When a 50 g toy quadcopter lands on its back, its propeller hubs must not touch the floor. A piece over the body has to hold them clear. Sizes in mm; z from the floor with the toy upright.
- Hubs: tops at z 36.5, at (±38, ±38). Propellers are 56.5 across.
- Blade guard: top face at z 36.7, reaching out to x and y ±73.6. Its front and rear links lie at y ±65.2.
- Slots in the links: 2.6 along x, 1.1 along y, at x ±11.75, open from z 36.7 down to 34.0.
- The body below reaches z 29.
- Height limit: z 55.
- The player clips it in and pulls it off without tools. It has to stand falls of 1 m and should come off before it breaks.
- Yearly need: 200,000.

Without this piece the hubs would lie 0.2 mm off the floor. An arch from the front link to the rear one, 1.3 mm thick, peaks at z 49.75. On its back the toy leans on this peak and on one side of the guard. Above the hubs that line is at 49.75 - 13.05 x 38 / 73.6 = 43 mm, so they clear the floor by about 6 mm.

The spine is 1.9 mm wide in the middle, to pass between the propellers with little in their air. About 40 mm out it forks into two feet, which steady it sideways.

Under each foot is a peg split into two claws, 0.7 x 0.9 mm, whose barbs point opposite ways and catch the slot's ends by 0.3 mm. Clipping in strains a claw by 1.5 x 0.7 x 0.3 / 2.7² = 4%. Nylon (PA6) takes that, and injection moulding forms arch and pegs together.

The part in build123d (millimetres):

```python
"""Arch."""

import math
from functools import cache
from build123d import *

GUARD_Z = 35.9
GUARD_T = 1.6
LINK_AT = 65.2
RIB_EDGE = 0.45
ARCH_RISE, ARCH_T, ARCH_SINK, ARCH_FOOT_X = 12.3, 1.3, 0.55, 11.9
PEG_X, PEG_L, PEG_ROOT = 11.75, 2.5, 0.6  # a split peg under each foot of the arch
CLAW_T, CLAW_W, CLAW_BARB, CLAW_ANGLE, CLAW_TIP = 0.7, 0.9, 0.35, 30, 1  # its two opposed claws
EYE_FOOT = 34
ARCH_OUTSIDE = [(0.95, 26), (2.1, 41), (4.4, 49.4), (8, 57.1), (12.8, 64.9)]
ARCH_INSIDE = [(0.65, 40.4), (2.9, 50), (6.6, 57.9), (11, 65.5)]


def tan(degrees):
    return math.tan(math.radians(degrees))


def under_arch(lift):
    """All that lies under the arch's underside, raised by lift."""
    foot = GUARD_Z + GUARD_T / 2 - ARCH_SINK
    radius = (LINK_AT**2 + ARCH_RISE**2) / (2 * ARCH_RISE)
    return Solid.make_cylinder(radius + lift, 60, Plane((-30, 0, foot + ARCH_RISE - radius), x_dir=(0, 0, -1), z_dir=(1, 0, 0)))


@cache
def make_arch():
    foot, face = GUARD_Z + GUARD_T / 2, PEG_L / 2
    barb, tip = EYE_FOOT - CLAW_BARB * tan(CLAW_ANGLE), EYE_FOOT - CLAW_TIP
    with BuildPart() as peg:  # the barbs point both ways, so a side knock drives one further home; a pull of about 8 N draws the peg
        with BuildSketch(Plane.XZ):
            Polygon((0, foot), (face - CLAW_T, foot), (face - CLAW_T, tip), (face - 0.05, tip), (face + CLAW_BARB, barb - 0.1), (face + CLAW_BARB, barb), (face, EYE_FOOT), (face, foot + PEG_ROOT), (0, foot + PEG_ROOT), align=None)
            mirror(about=Plane.YZ)
        extrude(amount=CLAW_W / 2, both=True)
    with BuildPart() as arch:
        with BuildSketch(Plane.XY.offset(foot - 2)):
            with BuildLine():
                outside = Spline(*ARCH_OUTSIDE, tangents=((0, 1), (0.6, 0.8)))
                inside = Spline(*ARCH_INSIDE)
                ThreePointArc(outside @ 1, (ARCH_FOOT_X + 0.3, LINK_AT + 0.9), inside @ 1)
                crotch = TangentArc((0, ARCH_INSIDE[0][1] - 0.55), inside @ 0, tangent=(1, 0))
                Polyline(crotch @ 0, (0, 0), (ARCH_OUTSIDE[0][0], 0), outside @ 0)
            make_face()
            mirror(about=Plane.YZ)
            mirror(about=Plane.XZ)
        extrude(amount=ARCH_RISE + 5)
        add(under_arch(ARCH_T) - under_arch(0), mode=Mode.INTERSECT)
        fillet([edge for edge in arch.faces().filter_by(GeomType.CYLINDER).sort_by(SortBy.AREA)[-1].edges() if abs(edge.center().Y) < LINK_AT - 1 and edge.length > 5], RIB_EDGE)
        split(bisect_by=Plane.XY.offset(foot))
        with GridLocations(2 * PEG_X, 2 * LINK_AT, 2, 2):
            add(peg.part)
    return arch.part


result = make_arch()
```
